A pneumatic swivel unit ends its swing when a steel piston comes to rest against this part. There are two in each unit, 3,000 a year.

Measure along the cylinder axis from the inner face of the end cover. The piston's end face must stop 1.8 mm inside that face, adjustable by 0.5 mm either way from outside with a hand tool. The aluminium cover is 12 mm thick and tapped M8 × 1 right through. Outside, a 1 mm sealing washer lies in a recess 0.7 mm deep, under a lock nut 4 mm high. The part may stand out of the cover by 9 mm at most.

A damper takes the impact. What remains is 608 N of steady push at 8 bar, up to 20 times a minute, in greased air.

The cover fixes the thread at M8 × 1, so the free choices are length, nose and drive. At 21 mm long, with the nose 1.8 mm inside the cover, the screw stands 7.2 mm out. About 3 mm of that shows beyond the lock nut, which leaves room for the adjustment.

The nose is 6.4 mm across and 2 mm long, smaller than the thread's root. If the contact edge spreads a little in service, the screw still comes out through the cover. Its flat end is 5.8 mm across, so 608 N gives 608 / 26.4 = 23 MPa. That is low, but it repeats against steel for years, so I use 42CrMo4 and induction harden the nose.

A 4 mm hexagon socket, 4 mm deep, is broached in the outer end over a drilled pilot. The fitter holds the setting with a key while tightening the nut. The rest is plain turning and threading from bar.

CAD program (build123d, mm):

```python
"""Stop screw. The hardened nose is at z = 0."""

from collections import namedtuple
from math import radians, tan
from build123d import *

DRILL_POINT = 140
Drilling = namedtuple("Drilling", "d depth thread pitch thread_depth chamfer point", defaults=(0, 0, 0, 0, DRILL_POINT))
LEAD_IN = 0.3
Stud = namedtuple("Stud", "d nut_af nut_t washer_d lip_d")
STOP_STUD = Stud(8, 13, 4, 13, 10)
STOP_L, STOP_CHAMFER = 21, 0.7
STOP_NOSE_D, STOP_NOSE_L, STOP_SOCKET_AF, STOP_SOCKET_DEPTH = 6.4, 2, 4, 4
STOP_NOSE = [(STOP_NOSE_D - 2 * LEAD_IN, 0), (STOP_NOSE_D, LEAD_IN), (STOP_NOSE_D, STOP_NOSE_L), (STOP_STUD.d, STOP_NOSE_L + (STOP_STUD.d - STOP_NOSE_D) / 2)]
STOP_PILOT = Drilling(4.1, 5.5)


def point_length(d, point=DRILL_POINT):
    return d / 2 / tan(radians(point / 2))


def turned(profile):
    """A solid of revolution about Z from (diameter, z) corners."""
    with BuildPart() as part:
        with BuildSketch(Plane.XZ):
            with BuildLine():
                Polyline([(d / 2, z) for d, z in profile], close=True)
            make_face()
        revolve(axis=Axis.Z)
    return part.part


def drill(planes, hole):
    """Cuts a Drilling into the part that is being built, down from each plane."""
    mouth = hole.thread or hole.d
    profile = [(0, 0), (mouth + 2 * hole.chamfer, 0)]
    if hole.chamfer:
        profile += [(mouth, -hole.chamfer)]
    if hole.thread:
        profile += [(hole.thread, -hole.thread_depth), (hole.d, -hole.thread_depth)]
    tool = turned(profile + [(hole.d, -hole.depth), (0, -hole.depth - point_length(hole.d, hole.point))])
    with Locations(*planes):
        add(tool, mode=Mode.SUBTRACT)


def hexagon(across_flats, z):
    with BuildSketch(Plane.XY.offset(z)) as sketch:
        RegularPolygon(across_flats / 2, 6, major_radius=False)
    return sketch.sketch


with BuildPart() as stop:
    add(turned([(0, 0), *STOP_NOSE, (STOP_STUD.d, STOP_L - STOP_CHAMFER), (STOP_STUD.d - 2 * STOP_CHAMFER, STOP_L), (0, STOP_L)]))
    drill([Plane.XY.offset(STOP_L)], STOP_PILOT)
    extrude(hexagon(STOP_SOCKET_AF, STOP_L), -STOP_SOCKET_DEPTH, mode=Mode.SUBTRACT)

result = stop.part
```
